Design the hand lever of a paste dispenser, which turns a 49 N thumb press into 151 N down the barrel. Take the hinge axis as datum. The hinge lug is 4.2 mm thick with a 4 mm radius, and its pin has a 3.75 mm body and a 3 mm tail. Level with the hinge and 20 mm from it, on the barrel's axis, sits a swivelling steel cross dowel, 10 mm in diameter and 12 mm long, parallel to the pin. A 6 mm bolt runs through it and stays nearly upright while the lever rises 25 degrees. The barrel is 18.6 mm in diameter, with an open mouth that is 17.5 mm wide at the top and narrows over 1.6 mm to a 15.9 mm bore, where the lever may dip in; its flange top lies 4.7 mm below the hinge and its nozzle ends 95.6 mm below. The collar's rim around it has a 14.4 mm radius. The thumb presses toward the barrel from the side opposite the hinge. The yearly need is 100,000.

A ratio of 151 / 49 puts the thumb about 61.5 mm below the dowel, so an L shape fits: a short leg across the barrel and a handle down its far side. A hollow marks the thumb's place, and the handle ends at 78 mm, well above the nozzle.

PA6-GF30 is moulded with the parting on the middle plane. The leg is 9 x 8 mm. Pockets are cored from the hidden inner side, with a 3.5 mm skin left on the leg. The thumb's moment of 3,000 N·mm gives about 46 MPa in the cored leg.

A 16.4 mm boss surrounds the dowel's bore, which is 10.15 mm at the middle and opens outward for draft. The bolt's slot is 6.6 mm wide and waisted. Each half has one upright side and one leaning 25 degrees, so the lever can rise past the bolt. The fork leaves 0.22 mm beside each face of the lug. One cheek has a 3.8 mm hole for the pin's body, the other a 3 mm hole for its tail.

CAD program (CadQuery, mm):

```python
"""Lever. The origin is the cross dowel's centre, with the hinge axis at x = 20 and z up."""

from math import cos, degrees, radians, sin, tan
import cadquery as cq

DRAFT, CORE_DRAFT, BLEND, SEAM_H = 1, 0.6, 0.4, 0.1
BOLT_D = 6
DOWEL_L = 12
LOAD_ARM = 20
PIN_HOLE = 3.8
PIN_TAIL_D = 3
FORK_W = 4.8
FORK_ROOT = 9
LEVER_W, LEG_H, LEVER_EDGE = 9, 8, 0.8
HANDLE_X, HANDLE_T, HANDLE_L, HANDLE_LEAN = 22.1, 8.6, 78, 2
KNEE_R, CROOK_R, TIP_R = 10, 1.5, 1
SCOOP_Z, SCOOP_L, SCOOP_DEPTH = 61.5, 30, 5  # a hollow for the thumb, its floor
BOSS_D, BOSS_BORE, BOSS_FACE_D, BOSS_BLEND = 16.4, 10.15, 13, 1
SLOT_W, SLOT_LEAN = 6.6, 25  # the bolt's slot is waisted
POCKET_W, POCKET_SKIN = 2.6, 3.5  # cored from the inner side
SLOPE, CORE_SLOPE = (tan(radians(angle)) for angle in (DRAFT, CORE_DRAFT))


def draft_sides(part):
    """Draft on all walls that stand on the middle plane."""
    height = LEVER_W / 2
    rise = cq.Vector(0, 0, height)
    walls = []
    for wall in part.faces("not |Z").vals():
        foot = cq.Workplane(obj=wall).edges("<Z").val()
        start, middle, end = (foot.positionAt(t) for t in (0, 0.5, 1))
        head_start, head_end = (at - wall.normalAt(at).normalized() * (height * SLOPE) + rise for at in (start, end))
        if foot.geomType() == "LINE":
            outline = cq.Wire.makePolygon([start, end, head_end, head_start], close=True)
            walls.append(cq.Face.makeFromWires(outline))
        else:
            # A round corner becomes part of a cone
            centre = foot.arcCenter()
            spoke, half_way = start - centre, middle - centre
            section = cq.Wire.makePolygon([centre, start, head_start, centre + rise], close=True)
            angle = degrees(2 * spoke.getAngle(half_way))
            wedge = cq.Solid.revolve(section, [], angle, centre, centre + spoke.cross(half_way))
            walls.append(cq.Workplane(obj=wedge).faces("%CONE").val())
    rim = cq.Wire.assembleEdges([cq.Workplane(obj=wall).edges(">Z").val() for wall in walls])
    shell = cq.Shell.makeShell([part.faces("<Z").val(), *walls, cq.Face.makeFromWires(rim)])
    return cq.Workplane(obj=cq.Solid.makeSolid(shell))


def handle_point(depth, down):
    """(x, z) in the lever: `depth` behind the handle's inner face, `down` below the dowel."""
    return -HANDLE_X - depth + (down - LEG_H / 2) * tan(radians(HANDLE_LEAN)), -down


def conic(start, control, end, weight, steps=12):
    """Points along a conic arc that leans towards its control point."""
    points = []
    for step in range(steps + 1):
        t = step / steps
        a, b, c = (1 - t) ** 2, 2 * weight * t * (1 - t), t**2
        points.append(tuple((a * p + b * q + c * r) / (a + b + c) for p, q, r in zip(start, control, end)))
    return points


def bolt_slot():
    """Upper half of the waisted slot: upright on the hinge's side, leaning on the handle's, where it stops the bolt."""
    reach, lean = BOSS_D / 2 + 1, radians(SLOT_LEAN)
    upright = [((SLOT_W / 2 + up * sin(lean)) / cos(lean), up) for up in (0, reach)]
    foot, head = SLOT_W / 2, SLOT_W / 2 + reach * SLOPE
    across = (
        cq.Workplane("YZ", origin=(-BOSS_D, 0, 0))
        .polyline([(-foot, 0), (foot, 0), (head, reach), (-head, reach)])
        .close()
        .extrude(2 * BOSS_D)
    )
    return (
        cq.Workplane("XZ", origin=(0, LEVER_W / 2, 0))
        .polyline([*upright, (-BOLT_D / 2 - reach * SLOPE, reach), (-BOLT_D / 2, 0)])
        .close()
        .extrude(LEVER_W)
        .intersect(across)
        .edges("not #Z")
        .fillet(BOLT_D / 2)
        .rotate((0, 0, 0), (0, 1, 0), -SLOT_LEAN)
    )


def fork_gap():
    return (
        cq.Workplane("XY", origin=(FORK_ROOT + LOAD_ARM / 2, 0, -2 * LEG_H))
        .sketch()
        .rect(LOAD_ARM, FORK_W)
        .vertices()
        .fillet(1)
        .finalize()
        .extrude(2.5 * LEG_H, taper=CORE_DRAFT)
        .rotate((0, 0, 0), (0, 1, 0), -SLOT_LEAN)
    )


def lever_pockets():
    """A channel along the inner side of leg and handle, and a pocket in the handle's end."""
    deep, ramp = HANDLE_T - POCKET_SKIN, tan(radians(SLOT_LEAN - 2 * HANDLE_LEAN))
    roof, mouth, floor_end = LEG_H / 2 - POCKET_SKIN, LEG_H / 2 + 1, SCOOP_Z - SCOOP_L / 2 - 1
    channel = [(deep, -roof), (deep, floor_end), (-0.5, floor_end + (deep + 0.5) / ramp)]
    end = [(-0.5, SCOOP_Z + 3), (deep - 0.5, HANDLE_L - 3), (deep - 2, HANDLE_L + 1), (-1, HANDLE_L + 1), (-1, mouth)]
    bend_x, bend_z = handle_point(*channel[0])
    # The pockets widen towards the inner side
    slope = tan(radians(2 * DRAFT))
    narrow, wide = POCKET_W / 2 - HANDLE_T * slope, POCKET_W / 2 + HANDLE_X * slope
    back = -HANDLE_X - HANDLE_T
    across = (
        cq.Workplane("XY", origin=(0, 0, -HANDLE_L - LEG_H))
        .polyline([(back, -narrow), (0, -wide), (0, wide), (back, narrow)])
        .close()
        .extrude(HANDLE_L + 2 * LEG_H)
    )
    return (
        cq.Workplane("XZ", origin=(0, LEVER_W / 2, 0))
        .polyline([(1 - BOSS_D / 2, -mouth), (-2 - BOSS_D / 2, roof), *(handle_point(*at) for at in channel + end)])
        .close()
        .extrude(LEVER_W)
        .edges(cq.selectors.NearestToPointSelector((bend_x, 0, bend_z)))
        .fillet(KNEE_R - POCKET_SKIN)
        .intersect(across)
        .edges("not |Y")
        .filter(lambda edge: edge.Center().x < -HANDLE_X or edge.Center().z > -LEG_H / 2)
        .fillet(BLEND)
    )


top = LEG_H / 2
knee, crook = handle_point(HANDLE_T, -top), handle_point(0, top)
tip_out, tip_in = handle_point(HANDLE_T, HANDLE_L), handle_point(0, HANDLE_L)
scoop_top, scoop_end = (handle_point(HANDLE_T, SCOOP_Z + way * SCOOP_L / 2) for way in (-1, 1))

# Short leg and handle, with the hollow for the thumb
side = (
    cq.Workplane("XY")
    .moveTo(LOAD_ARM, top)
    .lineTo(*knee)
    .lineTo(*scoop_top)
    .threePointArc(handle_point(HANDLE_T - SCOOP_DEPTH, SCOOP_Z), scoop_end)
    .lineTo(*tip_out)
    .lineTo(*tip_in)
    .lineTo(*crook)
    .lineTo(LOAD_ARM, -top)
    .threePointArc((LOAD_ARM + top, 0), (LOAD_ARM, top))
    .close()
    .val()
)
for at, radius in ((knee, KNEE_R), (crook, CROOK_R), (scoop_top, KNEE_R), (tip_in, TIP_R), (tip_out, TIP_R), (scoop_end, TIP_R)):
    corner = cq.Workplane(side).vertices(cq.selectors.NearestToPointSelector((*at, 0)))
    side = side.fillet2D(radius, corner.vals())
lever = (
    draft_sides(cq.Workplane(side).toPending().extrude(LEVER_W / 2))
    .faces(">Z")
    .edges()
    .fillet(LEVER_EDGE)
    .rotate((0, 0, 0), (1, 0, 0), 90)
)

# Boss round the dowel
crown, face = (BOSS_D / 2, 0), (BOSS_FACE_D / 2, -DOWEL_L / 2)
shoulder = (BOSS_D / 2 - DOWEL_L / 2 * SLOPE, -DOWEL_L / 2)
boss = (
    cq.Workplane("XY")
    .moveTo(*crown)
    .spline(
        conic(crown, shoulder, face, 2)[1:],
        tangents=[(shoulder[0] - crown[0], shoulder[1] - crown[1]), (face[0] - shoulder[0], face[1] - shoulder[1])],
        includeCurrent=True,
    )
    .lineTo(0, -DOWEL_L / 2)
    .lineTo(0, 0)
    .close()
    .revolve(360, (0, 0, 0), (0, 1, 0))
)
lever = (
    lever.union(boss)
    .edges(cq.selectors.BoxSelector((-BOSS_D / 2, -LEVER_W / 2 - BLEND, -BOSS_D / 2), (BOSS_D / 2, -BLEND, BOSS_D / 2)))
    .fillet(BOSS_BLEND)
)

# Seam down the handle's back
seam_zone = cq.Workplane("XY", origin=(-HANDLE_X - LEVER_EDGE - HANDLE_T, TIP_R - HANDLE_L, 0)).box(
    HANDLE_T, HANDLE_L - KNEE_R + top - TIP_R, 2 * SEAM_H, centered=False
)
seam = (
    cq.Workplane(side)
    .toPending()
    .offset2D(SEAM_H)
    .extrude(2 * SEAM_H)
    .intersect(seam_zone)
    .rotate((0, 0, 0), (1, 0, 0), 90)
)
lever = lever.union(seam)

# Bores, slots and pockets
bore = cq.Solid.makeCone(
    BOSS_BORE / 2, BOSS_BORE / 2 + DOWEL_L * CORE_SLOPE, DOWEL_L, cq.Vector(0, 0, 0), cq.Vector(0, -1, 0)
)
lever = lever.cut(cq.Workplane(obj=bore)).mirror("XZ", union=True)
lever = (
    lever.cut(cq.Workplane("XZ", origin=(LOAD_ARM, 0, 0)).circle(PIN_HOLE / 2).extrude(LEVER_W))
    .cut(cq.Workplane("XZ", origin=(LOAD_ARM, 0, 0)).circle(PIN_TAIL_D / 2).extrude(-LEVER_W))
    .cut(bolt_slot())
    .cut(bolt_slot().rotate((0, 0, 0), (0, 1, 0), 180))
    .cut(fork_gap())
    .cut(lever_pockets())
)

result = lever
```
